A router's three rack drives use the same 5:1 belt reducer. Its housing holds the pinion shaft, and the plate that carries the motor. 600 a year.

z runs along the shaft from the mounting face, away from the rack; y runs from the shaft toward the motor.
- The mount has four M8 threads at x = ±74, y = 70 and 130. Its opening round the shaft is 68 mm or more.
- The tooth mesh must be adjustable by 3 mm each way along y.
- Two 6004 bearings (20 x 42 x 12 mm), sealed on both sides, stand at z = −29 to −17 and 4 to 16, with a loose spacer between their outer rings.
- The pinion's middle is at z = −66. Tooth load: up to 1.9 kN across the shaft and 0.6 kN along it.
- The large pulley with its belt is 146 mm across; its hub starts at z = 24. The belt, 15 mm wide, runs at z = 38 to a small pulley 33 mm across its flanges at y = 98.
- The motor's plate lies at z = 54, on M6 screws at x = ±53, y = 81 and 115.
- Dust and vibration.

The overhung pinion loads the nearer bearing with 1.9 × 76/33 = 4.4 kN, before thrust and belt pull, so both seats must be truly in line. A grey iron casting joins a deep boss, a flange and two pillars in one stiff piece. 600 a year carry the pattern, and milling this shape from solid would waste most of the block.

- **Boss:** 56 mm across, so it has 6 mm round it in the mount's opening and can move 3 mm. One bore takes both bearings from the pulley's side, against a 4 mm lip. A circlip groove at z = 16 closes the stack.
- **Flange:** 14 mm thick, milled to 12 mm at the ears. Its slots are 9 mm wide and 6 mm longer than a round hole, which gives the mesh its adjustment.
- **Pillars:** 18 x 54 mm, outside the belt's two runs with about 7 mm to spare. Their M6 threads are 16 mm deep.

Cast walls have 1.5° of draft, and machined faces carry 2.5 mm of stock, the ears 2 mm.

The part in FreeCAD (millimetres):

```python
"""Reducer housing."""

import math
import FreeCAD as App
import Part
from FreeCAD import Vector

PITCH = {4: 0.7, 5: 0.8, 6: 1.0, 8: 1.25, 10: 1.5, 16: 2.0}
CLEARANCE = {4: 4.5, 5: 5.5, 6: 6.6, 8: 9.0, 10: 11.0}
B6004 = (20, 27, 42, 12)
DRAFT = 1.5
BELT_CENTRES = 98
HOUSING_W, HOUSING_YS, HOUSING_T, HOUSING_EAR_T, HOUSING_EAR_X, CAST_STOCK = 172, (54, 146), 14, 12, 65, 2.5
BOSS_D, BOSS_ZS, BOSS_LIP, BOSS_MOUTH, SPACER_L = 56, (-33, 22), 4, 36, 21
BEARING_SEAT = B6004[2] - 0.01
BEARING_ZS = (BOSS_ZS[0] + BOSS_LIP, BOSS_ZS[0] + BOSS_LIP + B6004[3] + SPACER_L)
CLIP_Z = BEARING_ZS[1] + B6004[3]
BORE_GROOVE = (44.5, 1.85)
PILLAR_X, PILLAR, PILLAR_TOP, PILLAR_HOLES_APART = 53, (18, 54), 54, 34
MOUNT_X, MOUNT_YS, ADJUST = 74, (70, 130), 6
UP, DOWN = Vector(0, 0, 1), Vector(0, 0, -1)
BOTH = (-1, 1)


def four(wide, high):
    return [(i * wide / 2, j * high / 2) for i in BOTH for j in BOTH]


def tapped(at, size, depth):
    """A blind hole is drilled deeper than it is tapped."""
    pitch = PITCH[size]
    return [Part.makeCylinder(size / 2, depth, at, DOWN),
            Part.makeCylinder((size - pitch) / 2, depth + 3 * pitch, at, DOWN)]


def slab(x, y, z):
    """The box between these pairs of limits."""
    return Part.makeBox(*(abs(b - a) for a, b in (x, y, z)), Vector(min(x), min(y), min(z)))


def joined(arcs):
    """A closed wire of arcs with straight lines between them."""
    edges = []
    for k, arc in enumerate(arcs):
        edges += [Part.makeLine(arcs[k - 1].Vertexes[-1].Point, arc.Vertexes[0].Point), arc]
    return Part.Wire(edges)


def outline(corners, radii, z, inset=0):
    """A counterclockwise polygon with rounded corners, moved inwards by inset."""
    points = [Vector(x, y, z) for x, y in corners]
    arcs = []
    for k, (point, radius) in enumerate(zip(points, radii)):
        before = (point - points[k - 1]).normalize()
        after = (points[(k + 1) % len(points)] - point).normalize()
        normals = [Vector(way.y, -way.x, 0) for way in (before, after)]
        centre = point - (normals[0] + normals[1]) * (radius / (1 + normals[0].dot(normals[1])))
        start, end = [math.degrees(math.atan2(n.y, n.x)) for n in normals]
        arcs.append(Part.makeCircle(radius - inset, centre, UP, start, end))
    return joined(arcs)


def drawn_in(height):
    return height * math.tan(math.radians(DRAFT))


def drafted(corners, radii, z, height):
    return Part.makeLoft([outline(corners, radii, z), outline(corners, radii, z + height, drawn_in(height))], True, True)


MOUNT_SLOTS = [(side * MOUNT_X, y) for side in BOTH for y in MOUNT_YS]
BRIDGE_SLOTS = four(2 * PILLAR_X, PILLAR_HOLES_APART)
HOUSING_BACK = HOUSING_YS[1] - CAST_STOCK


def housing_casting():
    """As cast: parted under the mounting face, drawn along Z."""
    half, (low, high), nose = HOUSING_W / 2, HOUSING_YS, BOSS_D / 2 + 8
    corners = [(0, -nose * 1.35), (half, low), (half, high), (-half, high), (-half, low)]
    plate = drafted(corners, [nose, 10, 10, 10, 10], -CAST_STOCK, HOUSING_T + CAST_STOCK)

    below, above = -BOSS_ZS[0], BOSS_ZS[1] + CAST_STOCK - HOUSING_T
    added = [
        Part.makeCone(BOSS_D / 2 - drawn_in(below), BOSS_D / 2, below, Vector(0, 0, BOSS_ZS[0] - CAST_STOCK)),
        Part.makeCone(BOSS_D / 2, BOSS_D / 2 - drawn_in(above), above, Vector(0, 0, HOUSING_T)),
    ]
    wide, long = PILLAR[0] / 2, PILLAR[1] / 2
    for side in BOTH:
        x, y = side * PILLAR_X, BELT_CENTRES
        corners = [(x - wide, y - long), (x + wide, y - long), (x + wide, y + long), (x - wide, y + long)]
        added.append(drafted(corners, [5] * 4, HOUSING_T, PILLAR_TOP + CAST_STOCK - HOUSING_T))

    casting = plate
    for solid in added:
        casting = casting.fuse(solid).removeSplitter()
    flats = [face for face in casting.Faces if len(face.Wires) > 1]
    roots = [edge for face in flats for wire in face.Wires if not wire.isSame(face.OuterWire) for edge in wire.Edges]
    return casting.makeFillet(CAST_STOCK, roots)


wide = (-200, 200)
across = (-BOSS_D / 2, BOSS_D / 2)

# Mounting face, around the boss and under it
facing = Part.makeCylinder(200, 5 - BOSS_ZS[0], Vector(0, 0, BOSS_ZS[0] - 5))
facing = facing.cut(Part.makeCylinder(BOSS_D / 2, -BOSS_ZS[0], Vector(0, 0, BOSS_ZS[0])))

cuts = [
    facing,
    slab(wide, wide, (PILLAR_TOP, PILLAR_TOP + 5)),
    slab(wide, (HOUSING_BACK, 200), wide),
    slab(across, across, (BOSS_ZS[1], BOSS_ZS[1] + 5)),
]
for side in BOTH:
    cuts.append(slab((side * HOUSING_EAR_X, side * HOUSING_W), wide, (HOUSING_EAR_T, HOUSING_T)))

# Bore, as (radius, z)
seat, (groove, groove_w) = BEARING_SEAT / 2, BORE_GROOVE
bore = [(0, BOSS_ZS[0]), (BOSS_MOUTH / 2, BOSS_ZS[0]), (BOSS_MOUTH / 2, BEARING_ZS[0]), (seat, BEARING_ZS[0]), (seat, CLIP_Z), (groove / 2, CLIP_Z),
        (groove / 2, CLIP_Z + groove_w), (seat, CLIP_Z + groove_w), (seat, BOSS_ZS[1] - 0.8), (seat + 0.8, BOSS_ZS[1]), (0, BOSS_ZS[1])]
section = Part.Face(Part.makePolygon([Vector(r, 0, z) for r, z in bore + bore[:1]]))
cuts.append(section.revolve(Vector(0, 0, 0), UP, 360))

for x, y in MOUNT_SLOTS:
    slot = joined([Part.makeCircle(CLEARANCE[8] / 2, Vector(x, y + ADJUST / 2, 0), UP, 0, 180),
                   Part.makeCircle(CLEARANCE[8] / 2, Vector(x, y - ADJUST / 2, 0), UP, 180, 360)])
    cuts.append(Part.Face(slot).extrude(Vector(0, 0, HOUSING_T)))

for x, y in BRIDGE_SLOTS:
    cuts += tapped(Vector(x, BELT_CENTRES + y, PILLAR_TOP), 6, 16)

part = housing_casting()
for tool in cuts:
    part = part.cut(tool)

result = part.removeSplitter()
Part.show(result)
```
